- Job: collects 1000 mL of filtrate under a vacuum filter head and carries that head on the bench. Heights are from the bench.
- The head's socket is a 1:10 taper on diameter: 40 mm at its mouth, 194 mm up, and 36.5 mm at 229 mm. Only the tapers may stop the head.
- Above the taper, 10 mm of height is free inside the head, at least 36.5 mm across.
- A 10 mm drip tube hangs on the axis down to 198 mm. Air must rise freely round it.
- Loads: 1 bar from outside, and 126 N down on the taper. The ware on top weighs 0.52 kg, centred 337 mm up and 20 mm off the axis.
- The empty set must stand on a 10° slope.
- At most 160 mm across, and 2 kg when full.
- Meets water, alcohols, acetonitrile and steam at 121 °C. Only glass may touch the filtrate.
- 5,000 a year.

Vacuum and the tilt limit set the shape. I blow a cone of borosilicate glass in a mould, 140 mm across, with sides 18° from upright and a 24 mm heel radius that leaves no sharp corner in bending. It holds about 1.15 L below the neck.

The wall is 4 mm and the floor 6 mm, about 0.7 kg of glass, so the full flask weighs 1.7 kg. The floor's middle is pushed up 2 mm, so the flask stands on a ring that reaches 46 mm from the axis.

The neck is 38 mm outside with a 30 mm bore, which leaves a 10 mm gap round the drip tube. After annealing, the taper is ground. It runs about 1.4 mm below the socket's mouth, so no step can carry the head. Above it, a 3 mm unground rim with rounded edges serves for pouring.

CAD program (build123d, mm):

```python
"""Flask."""

from math import cos, pi, radians, tan
from build123d import *

JOINT_D, JOINT_L, JOINT_TAPER = 40, 35, 0.1
JOINT_Z = 194  # the socket's mouth above the bench
CONE_PAST = 2  # the cone runs on below the mouth, so that only the tapers stop the head
JOINT_R, JOINT_TOP_R = JOINT_D / 2, (JOINT_D - JOINT_TAPER * JOINT_L) / 2
FLASK_D, HEEL_R, FLASK_NECK_D = 140, 24, 38
FLASK_SLOPE = 18  # of the side, from upright
FLASK_WALL, FLASK_FLOOR = 4, 6  # heavy, for vacuum
FOOT_D, PUSH_UP_D, PUSH_UP = 84, 50, 2  # it stands on a ring
POUR_RIM = 3  # unground, above the cone


def outline(points):
    """A face through corners (x, y), or (x, y, radius) where they are rounded."""
    with BuildSketch() as sketch:
        with BuildLine():
            Polyline([p[:2] for p in points], close=True)
        make_face()
        for x, y, radius in (p for p in points if len(p) == 3):
            fillet(sketch.vertices().sort_by_distance((x, y))[0], radius)
    return sketch.sketch


def closed(profile):
    """A profile of (r, z), taken to the axis at both ends."""
    return [(0, profile[0][1]), *profile, (0, profile[-1][1])]


def joint_r(height):
    """Radius of the ground joint, so far above the socket's mouth."""
    return JOINT_R - JOINT_TAPER * height / 2


def flask_profiles(stock=0):
    """Outside and room of the flask; stock is left on the cone for grinding."""
    slope, neck, top = radians(FLASK_SLOPE), FLASK_NECK_D / 2, JOINT_Z + JOINT_L
    heel = FLASK_D / 2 - HEEL_R + HEEL_R / tan(pi / 4 - slope / 2)
    inner_heel = heel - FLASK_WALL / cos(slope) - FLASK_FLOOR * tan(slope)
    bore = neck - FLASK_WALL
    outer = [(PUSH_UP_D / 2, PUSH_UP, 100), (FOOT_D / 2, 0, 30), (heel, 0, HEEL_R), (neck, (heel - neck) / tan(slope), 6), (neck, JOINT_Z - CONE_PAST - 2, 2),
             (joint_r(-CONE_PAST) + stock, JOINT_Z - CONE_PAST, 2), (JOINT_TOP_R + stock, top), (JOINT_TOP_R - 0.5, top + POUR_RIM, 1.2), (bore - 1, top + POUR_RIM)]
    room = [(PUSH_UP_D / 2, PUSH_UP + FLASK_FLOOR, 100), (FOOT_D / 2, FLASK_FLOOR, 30), (inner_heel, FLASK_FLOOR, HEEL_R - FLASK_WALL),
            (bore, FLASK_FLOOR + (inner_heel - bore) / tan(slope), 10), (bore, top + POUR_RIM - 1, 1.5), (bore + 1.5, top + POUR_RIM + 1)]
    return closed(outer), closed(room)


outer, room = flask_profiles()
with BuildPart() as flask:
    with BuildSketch(Plane.XZ):
        add(outline(outer))
        add(outline(room), mode=Mode.SUBTRACT)
    revolve(axis=Axis.Z)

result = flask.part
```
